One fitting carries both antennas behind a quadcopter's body; 5,000 a year. Datum: y rearward from body centre, heights from the lower deck, in mm.

- It is held by two 5 mm posts at (±10, 99), 35 high between decks.
- SMA jack: 6.35 thread, 8 mm hexagon beneath, seat at y 137, height 28, leaning back 30 degrees. The hexagon must not turn. Its antenna is 170 long and loads it with 3 N in a hard landing.
- Strip antenna, 223 x 9.5 x 1.2, on edge across the tail at y 175.5, top at height 17. Its feed point, 4.8 wide, stands 2 out from the middle of its front face, from height 8 to 15, and must stop it sideways. Blades pass 5.6 above its ends, so it must never rise.
- A strap 15.2 wide, top at height 7.5, presses the strip up with 140 N. Its heel bears at y 164.3; two 2.2 mm tapping screws pull it up at (±4.9, 172.3).
- Two thin coaxial leads pass forward between the posts.
- Outdoors, -10 to 40 °C.

Leaning jack seat, sleeves and antenna slot in one light piece call for moulding. PA6-GF30 holds tapping screws and stays stiff over the long overhang. The part is a shell open below, with 2 mm walls and a 2.5 mm roof, so one core forms the inside.

Two sleeves, drilled to 5.1 mm, slide over the posts. A 10 mm opening between them passes the leads. The roof slopes to meet the jack squarely, and two ribs about 8.2 mm apart beneath it stop the hexagon from turning. The jack's 6.5 mm hole leans 30 degrees from the core's draw, so it is drilled after moulding.

The strip's slot is closed above and open below, so the strip can't rise through it toward the blades. Above a flared mouth it tapers from 1.6 mm to 1.3 mm at the top, which guides the strip in and releases the core.

The screw bosses stop 0.5 mm short of the strap, so the screws load the strip and not the bosses. The strip's feed point sits between them, in a gap of about 5.1 mm, which stops the strip sideways. Two ribs support the strap's heel.

The model, in build123d:

```python
"""Tail holder. Slides over the rear standoffs; carries the antenna jack on its back, and the dipole, which is clamped in from below, at its end."""

import math
from functools import cache
from build123d import *

STANDOFF_D = 5
STANDOFF_H = 35
REAR_POST = (10, 99)
EDGE = 0.3  # lead-in chamfers
TAIL_LOW = [(13.6, 98), (15, 117), (15, 122), (10.2, 146), (10.2, 181.5)]
TAIL_HIGH = [(10.6, 100), (12, 117), (12, 122), (8.8, 146), (8.8, 180.7)]
TAIL_WALL, TAIL_ROOF, RAIL_TOP, RAIL_LOW, RAIL_GAP, RAIL_FROM = 2, 2.5, 20, 4, 9.5, 144
TAIL_THROAT, TAIL_WINDOW, TAIL_KNEE, TAIL_SLEEVE_D, TAIL_BORE = 10, (6, 103.6, 117), 124, (9.4, 8.2), STANDOFF_D + 0.1  # the window: half width, from y, to y
TAIL_BACK, RAIL_BACK, TAIL_SHOULDER = 8.2, 7.2, 25  # half widths of the back, and the lean of the shoulders below it
TAIL_CLIP = (10.4, 13.2, 150, 168, 17)  # root x, outer x, from y, to y, height
SMA_Y = 137
SMA_H = 28
SMA_TILT = 30
SMA_HOLE = 6.5
SMA_FLATS = 8
KEY_RIB = (1.7, 10, 2.2)  # thickness, length and depth of the two ribs that hold the jack's hexagon
DIPOLE_Y = 175.5
DIPOLE_W = 9.5
DIPOLE_T = 1.2
DIPOLE_TOP = 17
DIPOLE_SLOT = (1.3, 1.6)  # at its roof and at its mouth, which faces down, away from the blades
STRAP_SCREW = (4.9, 172.3)
STRAP_PILOT = 1.8
STRAP_BOSS = 4.6
STRAP_TAKE_UP = 0.5
HEEL_X, HEEL_Y, HEEL_T = 5.2, 164.3, 1.3
ON_FLOOR = (Align.CENTER, Align.CENTER, Align.MIN)


def profile(corners, radius=0):
    """A closed outline; each corner has its own radius, or the common one."""
    with BuildSketch() as sketch:
        Polygon(*[c[:2] for c in corners], align=None)
        for x, y, *own in corners:
            if size := own[0] if own else radius:
                fillet(sketch.vertices().sort_by_distance((x, y, 0))[0], size)
    face = sketch.face()
    return face if face.normal_at().Z > 0 else -face


def across_x(half):
    """An outline's half, and its mirror image about x = 0."""
    return [*half, *[(-x, y, *r) for x, y, *r in reversed(half) if x]]


def pair(x, y):
    return [(x, y), (-x, y)]


def across_tail(points, width=60):
    """A side view (y, height), drawn out across the tail."""
    with BuildPart() as part:
        extrude(Plane.YZ * profile(points), width / 2, both=True)
    return part.part


def tapered(low, high, z0, z1):
    """A drafted prism between two outlines."""
    with BuildPart() as part:
        loft([Pos(0, 0, z0) * profile(low), Pos(0, 0, z1) * profile(high)], ruled=True)
    return part.part


def oblong(x0, x1, y0, y1):
    return [(x0, y0), (x1, y0), (x1, y1), (x0, y1)]


SMA_SEAT = Pos(0, SMA_Y, SMA_H) * Rot(-SMA_TILT, 0, 0)


def on_slope(height, under=0):
    """Where the sloping back, or a level so far under it, has this height."""
    return SMA_Y + (SMA_H - under / math.cos(math.radians(SMA_TILT)) - height) / math.tan(math.radians(SMA_TILT)), height


def tail_roof(under=0):
    """All that lies above the tail's back, or above a level so far under it."""
    return across_tail([(80, STANDOFF_H - under), on_slope(STANDOFF_H - under, under), on_slope(RAIL_TOP - under, under), (200, RAIL_TOP - under), (200, 60), (80, 60)])


def tail_gable(inset=0):
    """All that lies between the two leaning shoulders, or so far inside them."""
    lean, inset = math.tan(math.radians(TAIL_SHOULDER)), inset / math.cos(math.radians(TAIL_SHOULDER))
    stations = [(80, STANDOFF_H, TAIL_BACK), (*on_slope(STANDOFF_H), TAIL_BACK), (*on_slope(RAIL_TOP), RAIL_BACK), (200, RAIL_TOP, RAIL_BACK)]
    with BuildPart() as gable:
        loft([Plane.XZ.offset(-y) * profile(across_x([(half - inset + lean * (top - z), z) for z in (-1, top + 1)])) for y, top, half in stations], ruled=True)
    return gable.part


@cache
def tail_skin():
    with BuildPart() as skin:
        add(tapered(across_x(TAIL_LOW), across_x(TAIL_HIGH), 0, STANDOFF_H))
        add(tail_roof(), mode=Mode.SUBTRACT)
        add(tail_gable(), mode=Mode.INTERSECT)
        with Locations(*pair(*REAR_POST)):
            Cone(TAIL_SLEEVE_D[0] / 2, TAIL_SLEEVE_D[1] / 2, STANDOFF_H, align=ON_FLOOR)
        root, outer, start, stop, height = TAIL_CLIP
        for side in (1, -1):
            add(tapered(oblong(side * (root - 2), side * (outer - 1), start + 1, stop - 1), oblong(side * (root - 2), side * (outer - 1), start + 1.2, stop - 1.2), 0, height - 8))
            add(tapered(oblong(side * (outer - 1.7), side * outer, start, stop), oblong(side * (outer - 1.5), side * (outer - 0.3), start + 1.5, stop - 1.5), 0, height))
    return skin.part


def key_ribs():
    """Under the sloping back, one beside each of two flats of the jack's hexagon."""
    thick, length, depth = KEY_RIB
    inner, y = SMA_FLATS / 2 + 0.02, (SMA_SEAT * Pos(0, 0, -TAIL_ROOF)).position.Y
    with BuildPart() as ribs:
        for side in (1, -1):
            add(tapered(oblong(side * (inner + 0.15), side * (inner + thick - 0.15), y - length / 2, y + length / 2),
                        oblong(side * inner, side * (inner + thick), y - length / 2 - 0.3, y + length / 2 + 0.3), SMA_H - 10, SMA_H + 3))
        add(tail_roof(TAIL_ROOF + depth), mode=Mode.INTERSECT)
    return ribs.part


STRAP_TOP, RAIL_TO = DIPOLE_TOP - DIPOLE_W, STRAP_SCREW[1] + STRAP_BOSS / 2


def strap_seats():
    """Under each rail a screw boss and a rib for the clamp's heel, and across both the saddle that the dipole is pressed against."""
    (x, y), r, wall, draft = STRAP_SCREW, STRAP_BOSS / 2, TAIL_LOW[-1][0], 0.12
    boss = lambda side, more: [(side * (x - r - more), y - r - more, r), (side * wall, y - r - more), (side * wall, y + r + more), (side * (x - r - more), y + r + more)]
    heel = lambda side, more: oblong(side * (HEEL_X - more), side * wall, HEEL_Y - HEEL_T / 2 - more, HEEL_Y + HEEL_T / 2 + more)
    with BuildPart() as seats:
        for side in (1, -1):
            add(tapered(boss(side, 0), boss(side, draft), STRAP_TOP + STRAP_TAKE_UP, RAIL_TOP + 1))
            add(tapered(heel(side, 0), heel(side, draft), STRAP_TOP, RAIL_TOP))
        add(across_tail([(RAIL_TO - 0.2, DIPOLE_TOP), (DIPOLE_Y + DIPOLE_T, DIPOLE_TOP), (DIPOLE_Y + DIPOLE_T + 1, RAIL_TOP + 1), (RAIL_TO - 0.5, RAIL_TOP + 1)], 2 * wall))
        with Locations(*[(*spot, STRAP_TOP) for spot in pair(x, y)]):
            Cone(STRAP_PILOT / 2 + 0.05, STRAP_PILOT / 2 - 0.05, DIPOLE_W, align=ON_FLOOR, mode=Mode.SUBTRACT)
    return seats.part


def dipole_slot():
    """Through both rails, shut above and open below, with a lead-in."""
    roof, mouth = DIPOLE_SLOT
    half = [(mouth / 2 + 2 * EDGE, RAIL_LOW - 1), (mouth / 2, RAIL_LOW + 1), (roof / 2, DIPOLE_TOP)]
    return across_tail([(DIPOLE_Y + y, z) for y, z in across_x(half)])


@cache
def tail_core():
    """What the mould's core takes out of the tail holder from below."""
    window, start, stop = TAIL_WINDOW
    inside = lambda rows, first: across_x([(rows[0][0] - TAIL_WALL + 0.3, first), *[(x - TAIL_WALL, y) for x, y in rows[1:-1]], (rows[-1][0] - TAIL_WALL, rows[-1][1] - TAIL_WALL)])
    with BuildPart() as core:
        add(tapered(inside(TAIL_LOW, start), inside(TAIL_HIGH, start + 0.7), 0, STANDOFF_H))
        add(tail_roof(TAIL_ROOF), mode=Mode.SUBTRACT)
        add(tail_gable(TAIL_WALL), mode=Mode.INTERSECT)
        add(tapered(oblong(-window - 0.4, window + 0.4, start + 0.5, stop), oblong(-window, window, start + 0.9, stop - 0.4), 0, STANDOFF_H + 1))
        add(tapered(oblong(-TAIL_THROAT / 2, TAIL_THROAT / 2, 90, stop - 2), oblong(0.4 - TAIL_THROAT / 2, TAIL_THROAT / 2 - 0.4, 90, stop - 2), 0, STANDOFF_H + 1))
        add(tapered(oblong(-RAIL_GAP / 2 - 0.4, RAIL_GAP / 2 + 0.4, RAIL_FROM - 0.4, DIPOLE_Y), oblong(-RAIL_GAP / 2, RAIL_GAP / 2, RAIL_FROM, DIPOLE_Y - 0.4), 0, SMA_H))
        add(across_tail([(TAIL_KNEE, 0), (RAIL_FROM, RAIL_LOW), (200, RAIL_LOW), (200, 0)]))
        add(dipole_slot())
        with Locations(*pair(*REAR_POST)):
            Cone(TAIL_BORE / 2 - 0.15, TAIL_BORE / 2 - 0.5, STANDOFF_H, align=ON_FLOOR)
        add(key_ribs(), mode=Mode.SUBTRACT)
        add(strap_seats(), mode=Mode.SUBTRACT)
    return core.part


with BuildPart() as holder:
    add(tail_skin())
    add(tail_core(), mode=Mode.SUBTRACT)
    with Locations(*pair(*REAR_POST)):
        Hole(TAIL_BORE / 2)
    with Locations(SMA_SEAT):
        Cylinder(SMA_HOLE / 2, 3 * TAIL_ROOF, mode=Mode.SUBTRACT)

result = holder.part
```
